Each end wall of a delivery robot's cargo box has an opening to the electronics behind it, 336 x 320 mm with 20 mm corner radii, which must be closed from inside the box and opened again for service. Centred on the opening, the wall has eight captive M4 nuts: four at ±177 mm across and ±168 mm in height, two at ±177 mm on the horizontal centre line and two at ±168 mm on the vertical one. Shifting cargo can press on the cover with 300 N, the cover must pass out through a door opening 441 mm long, and 200 are needed a year.

A flat sheet does the whole job: aluminium 5052, 2 mm thick, laser-cut to 370 x 350 mm. It laps the wall by 17 mm at the sides and 15 mm at top and bottom, passes the door opening flat, and leaves the cargo space nearly smooth.

Spread over the opening, 300 N is 0.0028 MPa. A simply supported plate of that span then sees about 0.29 x 0.0028 x 320² / 2² = 21 MPa and bows a little over 2 mm, so it needs no folded rim or ribs.

The holes are 4.8 mm for M4 screws, since eight nuts pressed into a separate bent sheet never line up exactly. Corners are rounded to 8 mm for the hands that lift it out. The pattern is symmetrical, so the cover fits either wall and either way up. Inside a dry box the bare alloy needs no coating.

The part in build123d (millimetres):

```python
"""Service cover."""

from build123d import *

def rounds(points, d):
    """Round holes in the sketch that is being drawn."""
    with Locations(*points):
        Circle(d / 2, mode=Mode.SUBTRACT)


SHEET_T = 2


def corners(centre, pitch):
    """Four points about a centre, or two if one pitch is 0."""
    return list(dict.fromkeys((centre[0] + s * pitch[0] / 2, centre[1] + t * pitch[1] / 2) for s in (-1, 1) for t in (-1, 1)))


HATCH_COVER = (370, 350)
HATCH_PITCH = (354, 336)
COVER_SCREW_AT = [*corners((0, 0), HATCH_PITCH), *corners((0, 0), (HATCH_PITCH[0], 0)), *corners((0, 0), (0, HATCH_PITCH[1]))]

with BuildPart() as cover:
    with BuildSketch():
        RectangleRounded(*HATCH_COVER, 8)
        rounds(COVER_SCREW_AT, 4.8)
    extrude(amount=SHEET_T)

result = cover.part
```
